In a robot finger a worm wheel sits in the gripping face, where cloth or rope could get into its teeth. A guard has to cover it. Datum: the wheel's axis; x toward the fingertip, y toward the gripped object, z from the finger's middle, mm.

- Wheel: 11.2 across, 4 wide, between two bushes with 5.6 flanges. The fork round it is 10.8 wide.
- Behind the wheel the fork has a recess from x = −12.5, its corners 2.1 in radius, with a floor at y = 0.5 that ends at x = −7.3; the gripping face is at y = 5.3.
- A 2 mm dowel can cross the fork at (−9.5, 2.9).
- Below the front of the wheel a wall, from x = 5.2 to 7.5, ends at y = −2.5.
- The next segment's crossbar sweeps past at a radius of 7.7.
- A moving link 2 thick lies at z = 2.6 to 4.6, ahead of the axis.
- Objects press with up to 30 N. 240 a year.

The guard is a hood with a foot, in PA12. Printing forms its hollow inside and the link's slot without tooling.

The hood follows the wheel at 0.4 mm. With a wall of 1 mm its outer radius is 7.0 mm, which leaves 0.7 mm to the crossbar. It covers the wheel from the gripping face round to the wall in front, and ends 0.2 mm above that wall.

Inside, the wheel's slot is 4.8 mm wide. A smaller arch of 3.2 mm radius clears the bush flanges. On the link's side the hood is cut away ahead of the axis. That is the only opening, and it lies beside the teeth, not over them.

Behind the wheel the foot fills the recess flush with the gripping face, so an object slides onto the hood over a 3 mm hollow curve. It is 10.4 mm wide, 0.2 mm clear of the fork on each side, and rests on the recess floor. That floor ends 7.3 mm behind the axis, so a grip on top of the hood tips it forward until its front edge meets the wall, 0.2 mm below. Floor and wall then take about half of the 30 N each. Over the axis the hood sinks by 0.2 × 7.3 / 14.3 = 0.1 mm, which leaves 0.3 mm to the wheel. The cross dowel passes a 2.1 mm hole and holds it down.

CAD program (CadQuery, mm):

```python
"""PIP guard. The origin is on the finger's knuckle hinge; the wheel's axis is at x = 41, y = 2.5."""

import math
import cadquery as cq

JOINT_BUSH_FLANGE_D = 5.6
ROD_PIN = 2
MODULE = 0.7
WORM_PITCH_D = 6
FINGER_WHEEL_TEETH = 14
FINGER_WHEEL_FACE = 4
FINGER_WHEEL_SETBACK = 8.5  # along the worm, from the motor's face to the wheel's axis
FINGER_WHEEL_OUTSIDE = MODULE * (FINGER_WHEEL_TEETH + 2)
PLUG_D = 9
GUARD_GAP, GUARD_T = 0.4, 1  # of the hoods over the wheels in the gripping faces
STOUT_PIP = (41, 2.5)
STOUT_PAD = 7.8
STOUT_FORK = 10.8
GUARD_SEAM, GUARD_FLOOR, GUARD_PIN = 28.5, 3, (31.5, 5.4)
GAP = 0.2


def polar(radius, angle, about=(0, 0)):
    return about[0] + radius * math.cos(math.radians(angle)), about[1] + radius * math.sin(math.radians(angle))


def arch(centre, radius, bottom):
    x, y = centre
    return (
        cq.Workplane("XY")
        .moveTo(x - radius, bottom)
        .lineTo(x + radius, bottom)
        .lineTo(x + radius, y)
        .threePointArc((x, y + radius), (x - radius, y))
        .close()
    )


def centre_distance(teeth):
    return (MODULE * teeth + WORM_PITCH_D) / 2


PIP_MOTOR = (STOUT_PIP[0] - FINGER_WHEEL_SETBACK, STOUT_PIP[1] - centre_distance(FINGER_WHEEL_TEETH))
PIP_WALL = PIP_MOTOR[1] + PLUG_D / 2 + 0.9


def make_pip_guard():
    """Flush in the pad face behind, it arches over the wheel down to the worm's wall; only the link's slot stays open."""
    (x, y), half, inner, blend = STOUT_PIP, STOUT_FORK / 2 - GAP, FINGER_WHEEL_OUTSIDE / 2 + GUARD_GAP, 3
    outer, foot, side = inner + GUARD_T, PIP_WALL + GAP, FINGER_WHEEL_FACE / 2 + GUARD_GAP
    toe = x - math.sqrt((outer + blend) ** 2 - (STOUT_PAD + blend - y) ** 2) - 0.05

    # the hood's arc runs by a short common tangent into the hollow at the toe
    hollow = (toe, STOUT_PAD + blend)
    tangent = math.degrees(
        math.atan2(hollow[1] - y, hollow[0] - x) - math.acos((outer + blend) / math.dist(STOUT_PIP, hollow))
    )
    hood = (
        cq.Workplane("XY")
        .moveTo(x + outer, foot)
        .lineTo(x + outer, y)
        .threePointArc(polar(outer, tangent / 2, STOUT_PIP), polar(outer, tangent, STOUT_PIP))
        .lineTo(*polar(-blend, tangent, hollow))
        .threePointArc(polar(-blend, (tangent + 90) / 2, hollow), (toe, STOUT_PAD))
        .lineTo(toe - 1, STOUT_PAD)
        .lineTo(toe - 1, GUARD_FLOOR)
        .lineTo(x, GUARD_FLOOR)
        .lineTo(x, foot)
        .close()
        .extrude(half, both=True)
    )
    start = GUARD_SEAM + GAP
    pad = (
        cq.Workplane("XY")
        .box(x - start, STOUT_PAD - GUARD_FLOOR, 2 * half, centered=(False, False, True))
        .edges("|Y")
        .fillet(2)
        .translate((start, GUARD_FLOOR, 0))
    )
    link_way = (
        cq.Workplane("XY", origin=(x - 0.5, PIP_WALL, side))
        .box(10.5, y + 10 - PIP_WALL, half - side, centered=False)
    )
    pin_hole = cq.Workplane("XY").moveTo(*GUARD_PIN).circle((ROD_PIN + 0.1) / 2).extrude(half, both=True)

    return (
        hood.union(pad)
        .cut(arch(STOUT_PIP, inner, PIP_WALL).extrude(side, both=True))
        .cut(arch(STOUT_PIP, JOINT_BUSH_FLANGE_D / 2 + GUARD_GAP, PIP_WALL).extrude(half, both=True))
        .cut(link_way)  # way for the link
        .cut(pin_hole)
    )


result = make_pip_guard()
```
